One of two halves that house a toy's motor and gears and join on the centre plane. x from the rear axle, z from the floor, mm.
- Motor: axis along x at z 46.5, front face x 64.5; can 25 long, 20.1 across, 15.1 over its upper and lower flats; nose 6.15, rear boss 10. Tags and leads leave the upper flat at x 42.
- Lay shaft: 2 mm, along x at z 56.6, from x 63.8 to 98.8, 2,250 rpm. On it a 16.7 mm gear from x 67.5 to 70.5, then a pinion up to x 75.5.
- Spindle: 2 mm, upright at x 82.2. Near its top an 18.4 mm crown gear, from z 50.4 to 54.4 with its hub, which the lay shaft's pinion drives.
- Swivel: upright at x 73; its neck tapers from 5 mm at z 22 to 4.56 mm at its top, z 34.7; a 10 mm washer under the box, at z 23, may push up with 70 N. A 2 mm shaft continues above.
- Gears on the uprights: the swivel's from z 34.95 to 41.15, the spindle's pinion from z 35.45 to 41.65.
- Feet: screws at x 53 and 90, 15.5 off centre, on seats at z 28.5.
- Silicone grease; 3 mN m motor stall; 100,000 a year.

All the axes lie in the centre plane, and that settles the form. If the box splits there, every bearing is a half-round saddle that the mould makes without slides, and the shafts are simply laid in. ABS is enough at these loads, with greased 2.2 mm bores for the 2 mm shafts.

The motor lies between ribs 15.55 mm apart, so its flats stop it from turning. A window over the rear end lets tags and leads out, and warm air with them.

Shelves cross the box at three heights. The lowest and the floor hold the swivel's neck at two places 11.8 mm apart over all, which keeps it upright. The gears' hubs run between the lowest and middle shelves, about 7 mm apart, so neither gear can leave its place. The washer's 70 N spreads over some 57 mm² of the box's underside, 1.2 MPa. Bending asks more: the floor is split at the seam, so each half is a 1.5 mm ledge that takes 35 N about 7.7 mm from its side wall. Over some 25 mm of that wall this makes 28 MPa, and ABS yields at about 40.

Three bosses reach 1.5 mm past the seam into the other half and align the saddles before the screws bite. The feet are slotted for their screws.

CAD program (CadQuery, mm):

```python
"""Left gearbox half. Split on the centre plane, so that each shaft runs in two half-round saddles"""

import math
import cadquery as cq

X, Y, Z = (1, 0, 0), (0, 1, 0), (0, 0, 1)
WALL = 1.5
DRAFT = 1
PLAY = 0.1
SCREW_D = 2.3
PILOT_D, BOSS_D, POST_D = 1.8, 5, 7.6
SOCKET = 1.5  # the socket that centres the mating boss
SWIVEL_X = 73
CARRIER_TOP = 22
NECK_D = 5
WASHER_T = 1
MODULE = 0.5
SHIFT = 0.3
SPREAD = 0.1
MOTOR_TEETH = 8
LAY_TEETH = 32
PINION_TEETH = 12
OUTPUT_TEETH = 24
WORM_TEETH = 24
WORM_D = 5
RUN_BORE = 2.2
HORSE_Z = 44
CRANK_Z = 4
WORM_Z = CRANK_Z + (WORM_D + MODULE * WORM_TEETH) / 2 + SPREAD
LAY_Z = HORSE_Z + WORM_Z
MOTOR_X = 64.5
MOTOR_L = 25
MOTOR_FLATS = 15.1
MOTOR_NOSE = 6.15
MOTOR_BOSS = 10
MOTOR_TAG_AT = 22.5
TAG_WINDOW = (5.5, 12)
MOTOR_Z = LAY_Z - MODULE * (MOTOR_TEETH + LAY_TEETH) / 2 - SPREAD
CROWN_X = SWIVEL_X + MODULE * ((PINION_TEETH + OUTPUT_TEETH) / 2 + SHIFT) + SPREAD / 2
BOX_Z, BOX_HALF, BOX_FRONT = CARRIER_TOP + WASHER_T, 10.2, 93.5
SHELF_Z, FOOT_Z, FOOT_T, FOOT_Y, FEET_X = (33.3, 41.8, 49), 28.5, 2, 15.5, (53, 90)
BOX_SCREWS = [(58.6, 32.2), (88.8, 43.8), (58.4, 60.5)]
LAY_PINION_END = 75.5


def tan(degrees):
    return math.tan(math.radians(degrees))


def about(middle, size):
    return middle - size / 2, middle + size / 2


def side_plane(y=0):
    """The side view at y: x to the right, z up, facing -y."""
    return cq.Workplane("XZ", origin=(0, y, 0))


def prism(points, length, draft=DRAFT, inset=0):
    """An outline in the side view, extruded along y; it narrows by the draft and keeps its corners sharp."""
    wire = cq.Wire.makePolygon([cq.Vector(x, 0, z) for x, z in points], close=True)
    start = wire.offset2D(-inset, "intersection")[0] if inset else wire
    end = wire.offset2D(-inset - length * tan(draft), "intersection")[0].translate(cq.Vector(0, length, 0))
    return cq.Workplane(obj=cq.Solid.makeLoft([start, end], True))


def pad(plane, u, v, length, draft=DRAFT):
    """A rib, pad or pocket that spans u and v on the plane."""
    return (
        plane.center((u[0] + u[1]) / 2, (v[0] + v[1]) / 2)
        .rect(u[1] - u[0], v[1] - v[0])
        .extrude(length, taper=draft)
    )


def peg(at, way, d, length, draft=0):
    """A round boss, pin or hole, d across where it starts; it narrows by the draft."""
    at, way = cq.Vector(*at), cq.Vector(*way)
    if draft:
        return cq.Solid.makeCone(d / 2, d / 2 - length * tan(draft), length, at, way)
    return cq.Solid.makeCylinder(d / 2, length, at, way)


def pilot(at, depth):
    """The hole in which a screw forms its thread, with a lead-in."""
    return (
        cq.Workplane("XY", origin=at)
        .polyline([
            (0, 0),
            (SCREW_D / 2, 0),
            (PILOT_D / 2 + 0.04, 0.4),
            (PILOT_D / 2 + 0.04 - depth * tan(0.8), depth),
            (0, depth),
        ])
        .close()
        .revolve(360, (0, 0), (0, 1))
    )


def tag_window(height):
    """The opening over the motor's end cap, for its tags and leads; it also lets the warm air out."""
    return pad(side_plane(), about(MOTOR_X - MOTOR_TAG_AT + 0.5, TAG_WINDOW[0]), (MOTOR_Z, MOTOR_Z + height), -TAG_WINDOW[1] / 2, 4)


rear, low, high, deep = MOTOR_X - MOTOR_L - WALL - 0.35, *about(MOTOR_Z, MOTOR_FLATS + 0.45), BOX_HALF + WALL
back, top, wall = FEET_X[0] - 3.5, LAY_Z + 10.2, MOTOR_X + PLAY
edge = [(rear, low - WALL), (back, low - WALL), (back, BOX_Z), (BOX_FRONT, BOX_Z), (BOX_FRONT, LAY_Z + 4), (LAY_PINION_END + 3, LAY_Z + 4), (LAY_PINION_END - 1.5, top),
        (back + 4.1, top), (back + 4.1, high + WALL), (rear, high + WALL)]
ribs = [((back, wall + 1), (low - WALL, low)), ((back, wall + 1), (high, high + WALL)), ((wall, wall + WALL), (BOX_Z, top)),
        ((LAY_PINION_END, LAY_PINION_END + WALL), (LAY_Z - 1.8, top)),  # carries the lay shaft beside its pinion, and stops it forward
        *(((wall if k < 2 else SWIVEL_X + 4, BOX_FRONT), (z, z + WALL)) for k, z in enumerate(SHELF_Z))]

room = prism(edge, BOX_HALF, inset=WALL)
for x, z in ribs:
    room = room.cut(pad(side_plane(BOX_HALF), (x[0] - PLAY * (x[1] - x[0] > 2), x[1]), z, BOX_HALF))
for x, z in BOX_SCREWS:
    room = room.cut(peg((x, 0, z), Y, POST_D, BOX_HALF, -DRAFT))

half = prism(edge, deep)
for x in FEET_X:
    half = half.union(pad(side_plane(deep - 1), about(x, 6.4), (FOOT_Z, FOOT_Z + FOOT_T), deep - FOOT_Y - 4, 0.5))
half = half.cut(room)

holes = [
    peg((rear - 1, 0, MOTOR_Z), X, MOTOR_BOSS + 0.2, 4),
    peg((wall - 1, 0, MOTOR_Z), X, MOTOR_NOSE + PLAY, 4),
    peg((wall - 1, 0, LAY_Z), X, RUN_BORE, BOX_FRONT - wall + 2),
    peg((SWIVEL_X, 0, BOX_Z - 1), Z, NECK_D + 0.2, SHELF_Z[0] + WALL - BOX_Z + 2, DRAFT),
    peg((SWIVEL_X, 0, SHELF_Z[1] - 1), Z, RUN_BORE, 4),
    *(peg((CROWN_X, 0, z - 1), Z, RUN_BORE + 0.5 * (k == 1), 4) for k, z in enumerate(SHELF_Z)),
    tag_window(MOTOR_FLATS),
]
for x in FEET_X:
    holes.append(
        cq.Workplane("XY", origin=(x, FOOT_Y, FOOT_Z - 1))
        .moveTo(1.3, 5)
        .lineTo(-1.3, 5)
        .lineTo(-1.2, 0)
        .threePointArc((0, -1.2), (1.2, 0))
        .close()
        .extrude(4)
    )
for hole in holes:
    half = half.cut(hole)

for x, z in BOX_SCREWS:
    half = half.union(cq.Workplane(obj=peg((x, -SOCKET, z), Y, BOSS_D, SOCKET)))
for x, z in BOX_SCREWS:
    half = half.cut(pilot((x, -SOCKET, z), BOX_HALF + SOCKET))

result = half
```
